A lithium battery of up to 250 g must sit on a quadcopter's flat top plate without sliding under its strap or being dented by screw heads. The plate is about 46 mm at its widest and has lightening windows that should stay open. Button heads 5.7 mm across and 1.65 mm high stand on it at (±12.5, -28), (±12.5, 30) and (±12.5, 68), measured from the frame's centre with y aft. In a 10 g pull-out from a dive the battery presses 25 N on the pad, which is to be stuck down and stay put when batteries are swapped. One goes on each of 3,000 frames a year.

Screw heads settle the thickness: at 3 mm the pad holds the battery 1.35 mm above them. Where the outline meets a head, it is cut back to a 6.1 mm circle, which leaves 0.2 mm all round.

Grip comes from EPDM rubber and a diamond tread. Vee grooves 0.9 mm wide and 0.25 mm deep cross at right angles, 1.55 mm apart, and run diagonally, so they face a slide in either direction. They are shallow enough to leave nearly the whole thickness as cushion.

Die-cutting would need sheet that already has a tread. Moulding forms tread, outline and windows in one cavity, and a flat plate behind gives a smooth back for the adhesive. The windows repeat those of the plate, which saves mass where nothing supports the rubber anyway.

The model, in build123d:

```python
"""Battery pad. Self-adhesive rubber pad with a diamond tread."""

from build123d import *

PAD_T = 3
STANDOFF_X = 12.5
FRONT_ROWS = (-67, -28)
REAR_ROWS = (30, 68)
DECK_WINDOW = [(0, 19.5, 0.6), (5.9, 26.3, 1.5), (0, 42.5, 1)]
DECK_SIDE_WINDOWS = [[(4.4, -6.3, 0.6), (4.2, -24.5, 0.6), (12.7, -18, 0.6)],
                     [(12.5, -5.4, 0.6), (12.7, 7.5, 20), (15.3, 17.8, 1.5), (12.4, 22.8, 0.6), (4.7, 14.3, 2), (4.7, 1.2, 2)],
                     [(10.1, 36.8, 0.6), (10.1, 61, 3), (9.1, 65, 0.6), (4.3, 57.5, 3), (4.4, 48, 3)]]
PAD_OUTLINE = [(0, -34.3, 2), (10.5, -25.5, 2), (18, -24.6, 5), (21.1, -14, 3), (19.7, -3, 40), (20.9, 10.5, 20),
               (23.7, 17.3, 2), (19.8, 24.2, 8), (18, 28.4, 1), (8.6, 28.4, 1), (16.7, 41.5, 18), (16.3, 66.6, 1),
               (12, 67, 1), (10, 69.8, 1), (6.4, 69.8, 1), (3.4, 66, 3)]
PAD_SCREW_ROOM = 6.1
TREAD_PITCH, GROOVE_W, GROOVE_DEPTH = 1.55, 0.9, 0.25  # crossed vee grooves leave diamonds that grip the battery
TREAD_GROOVES, TREAD_Y = 65, 17


def both_sides(x, ys):
    return [(side * x, y) for y in ys for side in (1, -1)]


FRONT_STANDOFFS = both_sides(STANDOFF_X, FRONT_ROWS)
REAR_STANDOFFS = both_sides(STANDOFF_X, REAR_ROWS)


def profile(corners, least_r=0):
    """A closed outline of straight lines, rounded at each corner."""
    with BuildSketch() as sketch:
        Polygon(*[corner[:2] for corner in corners], align=None)
        for x, y, radius in corners:
            if radius:
                fillet(sketch.vertices().sort_by_distance((x, y, 0))[0], max(radius, least_r))
    return sketch.sketch


def mirrored(corners):
    return [(-x, y, r) for x, y, r in reversed(corners) if x]


def symmetric(half, least_r=0):
    return profile(half + mirrored(half), least_r)


def windows(middle, sides, least_r=0):
    """Windows on the centre line, and pairs beside it."""
    with BuildSketch() as sketch:
        for half in middle:
            add(symmetric(half, least_r))
        for corners in sides:
            add(profile(corners, least_r))
            add(profile(mirrored(corners), least_r))
    return sketch.sketch


groove_length = TREAD_PITCH * TREAD_GROOVES
with BuildPart() as pad:
    with BuildSketch():
        add(symmetric(PAD_OUTLINE))
        add(windows([DECK_WINDOW], DECK_SIDE_WINDOWS), mode=Mode.SUBTRACT)
        with Locations(*FRONT_STANDOFFS, *REAR_STANDOFFS):
            Circle(PAD_SCREW_ROOM / 2, mode=Mode.SUBTRACT)
    extrude(amount=PAD_T)
    for angle in (45, -45):
        with BuildSketch(Plane(Pos(0, TREAD_Y, PAD_T) * Rot(Z=angle) * Rot(X=90)).offset(-groove_length / 2)):
            with GridLocations(TREAD_PITCH, 0, TREAD_GROOVES, 1):
                Polygon((0, -GROOVE_DEPTH), (GROOVE_W / 2, 0), (-GROOVE_W / 2, 0), align=None)
        extrude(amount=groove_length, mode=Mode.SUBTRACT)

result = pad.part
```
